Two of these, one from each end, keep the coils of a 24 V stepping motor off its stator iron; 6,000 are needed a year. The stack is 23.6 mm long with ten poles, each 4 mm wide between 16.5 and 21.7 mm from the axis, where the yoke's flats begin. Each pole gets 56 turns of 0.335 mm wire, up to 3.2 mm deep over the stack's end, laid by a needle through the slot mouths. Measured from the stack's end, a ring-shaped circuit board rests at 4.2 mm. It has two 1.5 mm holes on a 33.4 mm circle, over two opposite poles, and solder tails under its edge over a width of 11 mm, a quarter turn from the holes. Four metal posts of the motor's end bell stand 24.75 mm from the axis on the diagonals, at 45° to the line through those holes. They are 5 mm across near the stack and widen by 2.5° a side. The windings run above 95 °C.

Winding wire pulls hard on thin walls in a hot place, so I mould it in PA6-GF30. One piece then lines all ten slots.

The liners reach 11.6 mm into the stack, which leaves 0.4 mm between the two insulators at the middle. They have 0.1 mm of play to the iron at their root. Draft thins them from 0.8 mm there to about 0.6 at the tip, which lets them leave the mould and enter the slots.

A 0.8 mm plate covers the stack's end. Two ten-sided walls rise to 4.2 mm and keep the coil ends, which reach 4.0, on their poles. Openings 1.8 mm wide at their narrowest let the needle through.

Past the outer wall the bell's posts would have only 0.1 mm to spare, so the wall is notched 4 mm wide at each. Two 1.2 mm pegs place the board, and a relief 0.8 mm deep clears its solder tails.

The model, in CadQuery:

```python
"""Insulator."""

import math
import cadquery as cq

BODY_D = 56
STATOR_AT = 14.5
REAR_BELL_AT = 32.5
TIE_PCD = 49.5
TIE_PLACES = [(TIE_PCD / 2 * math.cos(math.radians(a)), TIE_PCD / 2 * math.sin(math.radians(a))) for a in (45, 135, 225, 315)]
SHEET = 0.5
END_SHEETS = 5  # smaller ones at each end are the bells' register
FACE_T = 0.3  # the outermost sheets as ground. The sheets are stacked to a gauge, not counted, and the bonded stack is faced to STACK_L +-0.03
REGISTER_L = END_SHEETS * SHEET + FACE_T
STACK_AT = STATOR_AT - REGISTER_L
STACK_END_AT = REAR_BELL_AT + REGISTER_L
STACK_L = STACK_END_AT - STACK_AT
POLES = 10
POLE_W = 4
SHOE_BACK = 16.5  # from the axis
YOKE = 21.7  # from the axis to each flat of the yoke
POLE_ANGLES = [k * 360 / POLES for k in range(POLES)]
LINER_PLAY = 0.1
LINER_T = 0.8
LINER_L = STACK_L / 2 - 0.2
LINER_DRAFT = 0.5
INSULATOR_T = 0.8
INSULATOR_H = 4.2
INSULATOR_IN = 16
INSULATOR_OUT = YOKE
WINDOW = LINER_PLAY + LINER_T  # from the iron to the winding
NEEDLE_GAP = 1.8
PEG_D = 1.2
PEG_H = 1
PEG_PCD = 33.4
SOLDER_RELIEF = (11.4, 0.8)  # in the outer wall, under the leads' pads
BOSS_GAP_W = 4  # in the outer wall, at each of the bells' screw bosses, which pass with 0.7 to spare


def lean(depth, draft):
    return depth * math.tan(math.radians(draft))


def turned_places(places, angle):
    c, s = math.cos(math.radians(angle)), math.sin(math.radians(angle))
    return [(x * c - y * s, x * s + y * c) for x, y in places]


def posts(places, diameter, start, length, draft=0):
    """Round posts that have their diameter at z = start, and taper along their length."""
    return cq.Workplane("XY", origin=(0, 0, start)).pushPoints(places).circle(diameter / 2).extrude(length, taper=draft)


def slot_corners(inset=0):
    """The winding slot between the pole on +x and the next one, moved in from the iron by inset."""
    half = 180 / POLES
    side = [(SHOE_BACK + inset, POLE_W / 2 + inset), (YOKE - inset, POLE_W / 2 + inset)]
    middle = [(along, lean(along, half)) for along in (YOKE - inset, SHOE_BACK + inset)]
    return [*side, middle[0], *turned_places([(u, -v) for u, v in side[::-1]], 2 * half), middle[1]]


def slot_prism(inset, start, length, draft):
    """A slot's outline along z. With a positive draft it narrows."""
    return (
        cq.Workplane("XY", origin=(0, 0, start))
        .polyline(slot_corners(inset)).close()
        .workplane(offset=length)
        .polyline(slot_corners(inset + lean(abs(length), draft))).close()
        .loft(ruled=True)
    )


def decagon_corners(flat):
    """A decagon with a flat over each pole, at this distance from the axis."""
    corner = (flat, lean(flat, 180 / POLES))
    return [turned_places([corner], angle)[0] for angle in POLE_ANGLES]


def decagon_wall(inside, outside):
    """A wall with a flat over each pole, standing on the insulator's plate."""
    height = INSULATOR_H - INSULATOR_T
    outer, inner = (
        cq.Workplane("XY", origin=(0, 0, INSULATOR_T))
        .polyline(decagon_corners(flat)).close()
        .workplane(offset=height)
        .polyline(decagon_corners(flat - lean(height, draft))).close()
        .loft(ruled=True)
        for flat, draft in ((outside, 1), (inside, -1))
    )
    return outer.cut(inner)


def boss_gaps():
    """Through the insulator's plate and outer wall, square to the pole that is nearest to each tie screw."""
    gaps = cq.Workplane("XY")
    growth = 2 * lean(INSULATOR_H, 1)
    for place in TIE_PLACES:
        pole = min(POLE_ANGLES, key=lambda angle: -turned_places([place], -angle)[0][0])
        gap = (
            cq.Workplane("XY")
            .center(YOKE - WINDOW - 0.1 + 2 / 2, turned_places([place], -pole)[0][1])
            .rect(2, BOSS_GAP_W)
            .workplane(offset=INSULATOR_H)
            .rect(2 + growth, BOSS_GAP_W + growth)
            .loft(ruled=True)
            .rotate((0, 0, 0), (0, 0, 1), pole)
        )
        gaps = gaps.add(gap)
    return gaps


def around_poles(tool):
    """One copy for each pole."""
    copies = cq.Workplane("XY")
    for angle in POLE_ANGLES:
        copies = copies.add(tool.rotate((0, 0, 0), (0, 0, 1), angle))
    return copies


def needle_gaps():
    """The gap between two neighbouring coils, down through the liner and up through the inner wall."""
    lower, upper = (
        cq.Workplane("XY", origin=(0, 0, INSULATOR_T))
        .center(SHOE_BACK + WINDOW, 0)
        .rect(4, NEEDLE_GAP)
        .workplane(offset=z - INSULATOR_T)
        .rect(4, NEEDLE_GAP + 2 * lean(abs(z - INSULATOR_T), draft))
        .loft(ruled=True)
        for z, draft in ((-LINER_L, LINER_DRAFT), (INSULATOR_H, 1))
    )
    return around_poles(lower.union(upper).rotate((0, 0, 0), (0, 0, 1), 180 / POLES))


def make_insulator():
    """z = 0 lies on the stack's end. Ten liners reach to its middle; two walls keep the coil ends on the poles."""
    plate = (
        cq.Workplane("XY")
        .polyline(decagon_corners(INSULATOR_OUT)).close()
        .polyline(decagon_corners(INSULATOR_IN)).close()
        .extrude(INSULATOR_T)
    )
    solder_relief = cq.Workplane("XY", origin=(0, 0, INSULATOR_H - SOLDER_RELIEF[1])).box(
        SOLDER_RELIEF[0], BODY_D, SOLDER_RELIEF[1], centered=(True, True, False)
    )
    liner = slot_prism(LINER_PLAY, 0, -LINER_L, LINER_DRAFT)
    window = slot_prism(WINDOW, INSULATOR_T, -LINER_L - INSULATOR_T, -LINER_DRAFT)
    return (
        plate.union(decagon_wall(YOKE - WINDOW, INSULATOR_OUT))
        .cut(solder_relief)
        .union(decagon_wall(INSULATOR_IN, SHOE_BACK + WINDOW))
        .union(around_poles(liner))
        .cut(around_poles(window))
        .cut(needle_gaps())
        .cut(boss_gaps())
        .union(posts([(x * PEG_PCD / 2, 0) for x in (-1, 1)], PEG_D, INSULATOR_H, PEG_H, 1))  # pegs for the connection board
    )


result = make_insulator()
```
